- Job: second link of a servo's gear train. It takes 4.43:1 from the motor pinion and drives the next wheel at 4:1.
- Datum: underside of its large teeth, on its axis; z up.
- Turns free on a fixed, greased Ø1.2 steel pin, and rests on a fixed boss Ø2.5 whose top is at z 0.55.
- Motor pinion: 7 teeth, module 0.3, tips Ø2.88, centres 5.65, z −0.25 to 0.85; pushes with 2.5 N.
- Driven wheel: 28 teeth, module 0.33, tips Ø9.62, centres 5.8, z 1.65–3.10; pushes back with 8.9 N.
- Both meshes have a 25° pressure angle.
- Another gear on the same pin starts at z 3.4. Free radius 4.95.
- 3,800 rpm, both ways; 0–50 °C and damp.
- 50,000 a year.

Speed matters more than strength here: 3,800 rpm on a steel pin, with less than 9 N on the teeth. Acetal runs well on steel and takes up little water. Wheel and pinion are moulded in one piece, fed through three pin gates evenly spaced on top of the wheel, between hub and teeth, so no joint has to carry the torque.

The ratios give 31 teeth, 0.8 mm wide, and a 7-tooth pinion above. The pinion's teeth are shifted outward by 0.7 module: 8.9 / (1.45 x 0.33 x 0.6 form factor) = 31 MPa, against about 65 for acetal. Only 0.30 mm remains between its roots and the bore.

The boss reaches up into the wheel, so the underside has a Ø2.8 recess, 0.6 mm deep. A Ø4.2 hub round it restores the thickness and ties the pinion to the wheel. It stops at z 1.35, 0.3 mm below the driven wheel.

The bore is 1.23 mm, for 0.03 mm of play, with a lead-in at both ends. The top, at z 3.35, leaves 0.05 mm to the gear above.

CAD program (build123d, mm):

```python
"""First gear. Its hollow hub sits over the boss of the long pin, and carries the pinion up to the second gear"""

import math
from collections import namedtuple
from build123d import *

GEAR_CENTRES, MOTOR_CENTRES = 5.8, 5.65
TIP_CLEARANCE, ROOT_ROUND = 0.22, 0.42  # in modules
Teeth = namedtuple("Teeth", "count shift tip_radius clearance", defaults=[TIP_CLEARANCE])
Stage = namedtuple("Stage", "module centres pinion wheel")
STAGE_1 = Stage(0.3, MOTOR_CENTRES, Teeth(7, 0.45, 1.44), Teeth(31, -0.61, 4.77))
STAGE_2 = Stage(0.33, GEAR_CENTRES, Teeth(7, 0.7, 1.62), Teeth(28, -0.62, 4.81))
PRESSURE_ANGLE = 25
PINION_THINNING, WHEEL_THINNING = 0.015, 0.045  # the backlash, which leaves the teeth room to swell in damp and heat
LONG_PIN_D = 1.2
BORE_PLAY = 0.03
LEAD_IN = 0.2
END_PLAY, TOP_PLAY, FLOAT_MARGIN = 0.05, 0.1, 0.1
DECK_BOSS_Z = 18.5
HOOD_BOSS_Z = 20.2
GEAR_1_Z, GEAR_1_FACE, GEAR_1_HUB_D, GEAR_1_RECESS_D = 17.95, 0.8, 4.2, 2.8
GEAR_2_FACE = 1.45
GEAR_2_WEB = 0.8
GEAR_2_Z = HOOD_BOSS_Z + END_PLAY + GEAR_2_WEB - GEAR_2_FACE
GEAR_3_Z = GEAR_2_Z + GEAR_2_FACE + TOP_PLAY + 2 * END_PLAY + FLOAT_MARGIN
GEAR_1_HUB_TOP = GEAR_2_Z - TOP_PLAY - 2 * END_PLAY - FLOAT_MARGIN
GEAR_1_TOP = GEAR_3_Z - END_PLAY
UP = (Align.CENTER, Align.CENTER, Align.MIN)


def polar(r, degrees):
    """A point at that angle from +y, anticlockwise."""
    return (-r * math.sin(math.radians(degrees)), r * math.cos(math.radians(degrees)))


def involute_teeth(stage, teeth, mate, thinning, phase):
    """The outline of a spur gear with round roots; at phase 0 a tooth points along +y."""
    alpha, step = math.radians(PRESSURE_ANGLE), 360 / teeth.count
    base, tip = stage.module * teeth.count / 2 * math.cos(alpha), teeth.tip_radius
    root = stage.centres - mate.tip_radius - teeth.clearance * stage.module
    foot = root + ROOT_ROUND * stage.module
    start = max(base, foot)
    flank = [start + part * (tip - start) for part in (0, 0.1, 0.3, 0.6, 1)]

    def half(r):
        roll = math.acos(min(base / r, 1))
        return math.degrees((math.pi / 2 + 2 * teeth.shift * math.tan(alpha) - thinning / stage.module) / teeth.count + math.tan(alpha) - alpha - math.tan(roll) + roll)

    with BuildSketch(mode=Mode.PRIVATE) as outline:
        with BuildLine():
            for k in range(teeth.count):
                a = phase + k * step
                for side in (-1, 1):
                    for radii in (flank[:3], flank[2:]):
                        ThreePointArc(*[polar(r, a + side * half(r)) for r in radii])
                    if foot < start:
                        Line(polar(foot, a + side * half(start)), polar(start, a + side * half(start)))
                Line(polar(tip, a - half(tip)), polar(tip, a + half(tip)))
                ThreePointArc(polar(foot, a + half(start)), polar(root, a + step / 2), polar(foot, a + step - half(start)))
        make_face()
    return outline.sketch


def pinion_teeth(stage, toward=0):
    """A tooth points that way."""
    return involute_teeth(stage, stage.pinion, stage.wheel, PINION_THINNING, toward)


def wheel_teeth(stage, toward=180):
    """A gap faces that way, where the pinion stands."""
    return involute_teeth(stage, stage.wheel, stage.pinion, WHEEL_THINNING, toward + 180 / stage.wheel.count)


def mouth(d, depth=LEAD_IN, way=1):
    """The lead-in of a bore that runs up (way 1) or down (-1) from z = 0."""
    with BuildPart(mode=Mode.PRIVATE) as cone:
        Cone(d / 2 + depth, d / 2 - depth, 2 * depth, align=UP, rotation=(90 - 90 * way, 0, 0))
    return cone.part


def gear_bore(pin_d, bottom, top):
    """The running bore of a compound gear, with a lead-in at each end."""
    with BuildPart(mode=Mode.PRIVATE) as bore:
        with Locations((0, 0, bottom)):
            Cylinder((pin_d + BORE_PLAY) / 2, top - bottom, align=UP)
            add(mouth(pin_d))
        with Locations((0, 0, top)):
            add(mouth(pin_d, way=-1))
    return bore.part


seat, top = DECK_BOSS_Z + END_PLAY - GEAR_1_Z, GEAR_1_TOP - GEAR_1_Z
with BuildPart() as gear:
    extrude(wheel_teeth(STAGE_1), amount=GEAR_1_FACE, dir=(0, 0, 1))
    extrude(pinion_teeth(STAGE_2, 180), amount=top, dir=(0, 0, 1))
    Cylinder(GEAR_1_HUB_D / 2, GEAR_1_HUB_TOP - GEAR_1_Z, align=UP)
    Cylinder(GEAR_1_RECESS_D / 2, seat, align=UP, mode=Mode.SUBTRACT)
    add(gear_bore(LONG_PIN_D, seat, top), mode=Mode.SUBTRACT)

result = gear.part
```
